Close the open top of a flat suction duct that runs from a filter to a blower inside a floor robot. The ABS duct has 1.5 mm walls with their rim at z −0.3 and, along it, a ridge 0.7 mm wide at its foot that rises to z 0; from the robot's centre its outside runs through (32.5, −44), (32.5, −36), (−25, 14), (−25, 40), round an arc of radius 17 about (−42, 40), then (−59, 8), (−32.5, −36) and (−32.5, −44), where it is open. A post 5.6 mm across comes down from the deck above at (−46, 38) and has its foot at z 1.5. The joint must be airtight at 2,600 Pa, is never reopened, and is made 60,000 times a year.

A joint that stays shut for good and has to be airtight suits ultrasonic welding, so the lid is moulded in ABS like the duct. No screws or gasket are needed.

The lid is a flat plate with the duct's outline, 1.5 mm thick, which brings its top to the foot of the post. In the weld the ridge on the duct's rim melts and the lid sinks by up to 0.3 mm, which leaves that gap under the post. The widest span between walls is 62 mm. Taken as a simple strip under 0.0026 N/mm², the stress is 0.75 x 0.0026 x (62 / 1.5)² = 3.3 MPa, so it needs no ribs for strength.

A weld needs the pieces in line before the horn comes down. A lip 1.2 mm deep and about 1 mm wide runs round the underside and drops inside the duct's walls with 0.15 mm to spare. It stops 3 mm short of the open end, to keep that mouth clear. The underside outside the lip stays flat for the weld, as the duct's ridge is the energy director.

The model, in OpenSCAD:

```openscad
// Inlet lid. Here z counts from the ground, so the brief's z 0 is at 54.5.

$fn = 96;

OUTLET_X = 30;
TRAY_BACK = -44;
BLOWER = [-42, 40];
DUCT_Z = [44.5, 54.5];

top = DUCT_Z[1];
plate_height = 1.5;
rim_depth = 1.2;
eps = 0.01;

module inlet_outline(inset = 0) {
    x = OUTLET_X + 2.5 - inset;
    r = 17 - inset;
    bx = BLOWER[0];
    by = BLOWER[1];

    polygon([
        [x, TRAY_BACK - inset],
        [x, -36 - inset / 2],
        [bx + r, 14 - inset / 2],
        [bx + r, by],
        [bx - r, by],
        [bx - r, 8],
        [-x, -36],
        [-x, TRAY_BACK - inset]
    ]);
    translate(BLOWER) circle(r);
}

// Locating rim, open toward the back of the tray
module rim_outline() {
    intersection() {
        difference() {
            inlet_outline(1.65);
            inlet_outline(2.7);
        }
        translate([-99, TRAY_BACK + 3]) square([198, 99 - TRAY_BACK - 3]);
    }
}

union() {
    translate([0, 0, top])
        linear_extrude(plate_height) inlet_outline();
    translate([0, 0, top - rim_depth])
        linear_extrude(rim_depth + eps) rim_outline();
}
```
